A slat conveyor stands on two of these, on the deck of a bench capping machine.

- Datum: the conveyor's centreline on the deck's top face; y across.
- Conveyor: two side plates with outside faces at y = ±56. Their bottom flanges turn inward, lie 10 mm above the deck, and take one M6 screw each at y = ±41, driven from below the deck.
- Deck: 2 mm sheet with a backing plate below. Both can be drilled or threaded to suit this part, but the holding screws must be driven from above before the conveyor goes on.
- Portal columns stand beside one foot, from y = ±160 outward.
- Load: about 250 N down, from half the conveyor and its bottles.
- Damp cloths, 5 to 40 °C.
- 400 a year.

The flanges sit 10 mm above the deck, so a flat 10 mm plate fills the gap and needs no machined height.

Its own screws stand at y = ±73. An M6 head there begins at 68 mm, 12 mm outside the conveyor's side plates, so the heads stay clear of them. They are 98 mm apart along the conveyor, which gives a 98 × 146 mm stance against rocking. Edges 13.5 and 15 mm beyond the hole centres make the plate 125 × 176 mm, well inside the columns.

The two conveyor screws only pass through, at y = ±41. All six holes are therefore the same 6.6 mm clearance hole, drilled in one jig.

Aluminium 6061-T6 flat bar, 125 × 10, is sawn to 176 mm, drilled and anodised. Under 250 N the stress is trivial; the bar section saves all milling.

The part in OpenSCAD (millimetres):

```openscad
// Conveyor foot.

$fn = 96;

BOTH = [-1, 1];
CLEAR_M6 = 6.6;
FLANGE_HOLE_Y = 41;
SUPPORT = [125, 176, 10];

SUPPORT_HOLES = [for (a = BOTH, b = BOTH) [a * 49, b * 73]];
CONVEYOR_HOLES = [for (s = BOTH) [0, s * FLANGE_HOLE_Y]];

linear_extrude(SUPPORT[2])
    difference() {
        square([SUPPORT[0], SUPPORT[1]], center = true);
        for (p = concat(SUPPORT_HOLES, CONVEYOR_HOLES))
            translate(p)
                circle(d = CLEAR_M6);
    }
```
